A carbon brush in a 24 V motor must be pressed towards the commutator with 2.5 to 4.4 N (20 to 35 kPa on 125 mm²) through 9 mm of wear, by a spring that stands beside it. With x outward from the motor's axis along the brush, and heights taken from the brush plate, the new brush ends at x 49.5, y 0, and an insulating post of 7.2 x 3.2 mm, long along y, rises from a seat 5.2 mm high at x 46.1, y 21; between them the brush holder's wall, with its near face at y 5.65, has a slot 7 mm high, centred 8.2 mm up and open outward from x 39. A cover's hook stands beyond x 50.5 at y 29.5, the air is at about 90 °C and carries carbon dust, and the motors take 24,000 springs a year.

The force may fall only from 4.4 to 2.5 N over 9 mm, so the spring must be soft, and a long strip wound into a flat spiral fits beside the brush. It is coiled from 301 stainless strip, 0.4 x 6 mm, which needs no plating. The 6 mm width leaves 0.5 mm on each side in the holder's slot.

About 120 mm of strip works between post and tip. Its stiffness is 190,000 x 0.032 / 120 = 51 N mm per radian. On a 21 mm lever, 9 mm of wear is 0.43 rad and costs about 1 N, so 3.7 N new becomes 2.7 N. Half the length would lose 2 N and end too weak. The strip is coiled about 90° further than it sits, which gives the first force.

On a new brush, stress peaks at the far side of the outer turn: 3.7 N x 29.2 mm = 108 N mm, or 675 MPa, which spring-hard 301 can take.

The inner loop fits the post's flats and can't turn. The tip is curled to 2 mm radius, so it slides on the brush as the arm swings.

The part in build123d (millimetres):

```python
"""Brush spring, drawn as it sits on a new brush, not as it is coiled.

The origin is the middle of the post, on its seat: x 46.1, y 21 and 5.2 above the brush plate. The axes run as in the brief.
"""

from build123d import *

SPRING_T = 0.4
SPRING_W = 6
SPRING_START = (1.8, 2)
SPRING_PATH = [(4, 180, 1.8), (4, 180, 3.2), (2, 180, 5.5), (0, 180, 6.4), (0, 180, 7.3), (0, 180, 8.2),
               (16, 60, 2), (3, -110, 2)]  # straight, then a bend: degrees clockwise, radius

with BuildPart() as spring:
    with BuildSketch():
        with BuildLine():
            at, heading = Vector(SPRING_START), Vector(0, -1)
            for straight, angle, radius in SPRING_PATH:
                if straight:
                    at = Line(at, at + heading * straight) @ 1
                bend = JernArc(at, heading, radius, -angle)
                at, heading = bend @ 1, bend % 1
        trace(line_width=SPRING_T)
    extrude(amount=SPRING_W)

result = spring.part
```
